- Close an opening in the underside of a drone's wing, carry two motor controllers and let their cooling air in and out.
- Datum: the middle of the opening; x across the pair of controllers, y along them, outboard.
- The opening is 117 × 112 mm with 4.5 mm corners. The seat lies about 0.6 mm deep, with four bosses for 2.9 mm tapping screws on a 104 × 101 mm grid.
- The controllers stand at x = -24 and 24. Each is 42 mm wide, 84 mm long and 115 g, and lies with its open side on this part. Its sealed blower draws air in over the inboard half and drives it out over the outboard half. There its fins touch this part. Between them lie 13 channels along y, 2 mm wide and 12 mm deep at 3 mm pitch, open toward this part and shut at their outboard end.
- Their M3 threads are at (36, -38), (12, 38), (-12, -38) and (-36, 38).
- The fins reach about 75 °C. Rain and grit come from below. Gusts reach 4 g.
- It comes off often for service.
- 200 a year.

Four g on two controllers is only about 9 N, so air and heat decide this part. It is a flat plate of 6061-T6, 2 mm thick. On a seat 0.6 mm deep it stands about 1.4 mm proud of the wing, a step that costs a little drag. Aluminium keeps its stiffness at 75 °C, and the plate stays stiff although a fifth of it is cut away.

There are two groups of eight slots, each 40 × 4 mm along x. The inboard group serves the intakes and the outboard group the outlets. The 12 mm band between the groups stays closed, which separates cold air from warm. Each controller has four slots in each group, centred on x = -24 or 24. Its intake is open over their whole area, about 630 mm².

The outlets need slots across the fins. A slot along them opens only one channel: four would leave 9 of a controller's 13 channels shut, and only about 300 mm² open. Four across, at y = 8, 16, 24 and 32, open all 13 channels, about 415 mm², which is more than the channels' own section of 312 mm².

The intakes would breathe through slots either way. Theirs lie across too, at y = -8, -16, -24 and -32, because the screw holes also fit after a half turn: so the plate can't be put on the wrong way round. All slots end at y = ±34, 8 mm within the controllers' ends. Slots of 40 mm along y, from 3 to 43, would pass those ends by 1 mm and let spray into the wing.

The slots stand at 8 mm pitch, which leaves 4 mm webs. The four controller screws stand beyond the outermost slots, in 3.4 mm holes with 2.3 mm of metal between hole and slot. Four more 3.4 mm holes take the tapping screws.

The outline is 116 × 111 mm, with 0.5 mm free all round. Laser cutting makes it in one step; tumbling takes off the burrs and black anodising protects it from rain.

The model, in build123d:

```python
"""Cooler panel."""

from build123d import *

ESC = (84, 42, 25)
ESC_PILLARS = [(-38, 12), (38, -12)]
COOLER_X = 711
COOLER = (116, 111, 2)
COOLER_SLOTS = 4  # across the fins, over each controller's intake and over its outlet
COOLER_SLOT_PITCH = 8
ESC_PITCH = 48
COOLER_SCREWS = (104, 101)
CONTROLLERS_X = [COOLER_X + k * ESC_PITCH / 2 for k in (-1, 1)]


def spot(place, x=0, y=0, z=0):
    return (place * Pos(x, y, z)).position


OVER = Rot(180, 0, 0)
LIFT_ESCS = [Pos(x - COOLER_X, 0, COOLER[2] + ESC[2]) * Rot(0, 0, 90) * OVER for x in CONTROLLERS_X]

with BuildPart() as panel:
    with BuildSketch():
        RectangleRounded(*COOLER[:2], 4)
        with GridLocations(*COOLER_SCREWS, 2, 2):
            Circle(1.7, mode=Mode.SUBTRACT)
        with Locations(*[tuple(spot(esc, *hole))[:2] for esc in LIFT_ESCS for hole in ESC_PILLARS]):
            Circle(1.7, mode=Mode.SUBTRACT)
        with Locations((0, -20), (0, 20)), GridLocations(ESC_PITCH, COOLER_SLOT_PITCH, 2, COOLER_SLOTS):
            SlotOverall(40, 4, mode=Mode.SUBTRACT)
    extrude(amount=COOLER[2])

result = panel.part
```
